Please design the hub that carries a friction disc on a servo motor's shaft. The disc must slide freely lengthwise and pass 2.4 Nm to the shaft when the spring brake grips.

Datum is the front end of the hub's seat on the shaft, which is 16 s6 and 9 mm long; behind it the shaft is 14.
- The disc is moulded phenolic. Its middle reaches from 4.6 to 9.4 mm behind the datum, and a collar on it, 31.6 across, is all the room there is for hub and disc together. Its toothed bore has 0.1 mm of play all round the hub's teeth, and at its front mouth it flares by another 0.6 all round over the first 0.6 mm.
- The lifted brake armature, with a 15.5 mm bore, stands 9.8 mm behind the datum and must not touch the hub. When the brake grips, it comes 0.12 mm nearer, and more as the lining wears; it must not touch then either.
- At assembly the disc comes on from behind, unseen and up to 1.5 mm off centre. It must find its way on as the shaft is turned.

We build 40,000 motors a year.

The torque is small, but the disc is phenolic, so I spread the load over many teeth. Twelve teeth, 3.2 mm wide, rise from 24.5 to 27.5 mm diameter. With about 3 mm of full engagement and 0.9 mm of flat flank between the roundings, 2.4 Nm at 12.7 mm radius is 189 N on 12 x 0.9 x 3 = 32 mm², or about 6 MPa.

Such a profile is dear to cut and comes free from a press, so the hub is sintered steel with only its bore sized afterwards. The bore is 16 H7. On the s6 seat it is 0.010 to 0.039 tight, and 4.25 mm of wall under the teeth backs the fit. Both its ends are chamfered 0.3 for pressing on.

The hub is 9 mm long, which leaves 0.8 to the lifted armature and 0.68 to the gripping one while the lining is new; wear of the lining comes off that. At the rear the whole outline steps in by 0.2, then tapers by another 0.8 over the last 0.8 mm. These lead-ins centre the hanging disc and guide its teeth into the gaps. Their 1.0, the 0.6 flare of the disc's mouth and the 0.1 of play together catch a disc up to 1.7 off centre, against the 1.5 asked; the hub alone would not do it.

CAD program (CadQuery, mm):

```python
"""Brake hub."""

import cadquery as cq

LEAD_IN = 0.3
HUB_SEAT = 16
SPLINES = 12
SPLINE_D = 27.5
SPLINE_ROOT = 24.5
SPLINE_W = 3.2
HUB_LEAD = 0.8
PUNCH_LAND = 0.2
HUB_L = 9


def spline_outline(play=0):
    """The brake hub's teeth."""
    high = SPLINE_D - SPLINE_ROOT
    tooth = (
        cq.Sketch()
        .rect(2 * (high + play), SPLINE_W + 2 * play)
        .vertices()
        .fillet(max(0.6 + play, 0.3))
        .reset()
    )
    return (
        cq.Sketch()
        .circle(SPLINE_ROOT / 2 + play)
        .parray(SPLINE_D / 2 - high, 0, 360, SPLINES)
        .face(tooth)
        .reset()
        .clean()
    )


hub = cq.Workplane("XY").placeSketch(spline_outline()).extrude(HUB_L - HUB_LEAD)

# the teeth's lead-in
lead = (
    cq.Workplane("XY", origin=(0, 0, HUB_L - HUB_LEAD))
    .placeSketch(
        spline_outline(-PUNCH_LAND),
        spline_outline(-PUNCH_LAND - HUB_LEAD).moved(cq.Location((0, 0, HUB_LEAD))),
    )
    .loft(ruled=True)
)

result = (
    hub.union(lead)
    .cut(cq.Workplane("XY").circle(HUB_SEAT / 2).extrude(HUB_L))
    .edges("%CIRCLE")
    .filter(lambda e: abs(e.radius() - HUB_SEAT / 2) < 0.01)
    .chamfer(LEAD_IN)
)
```
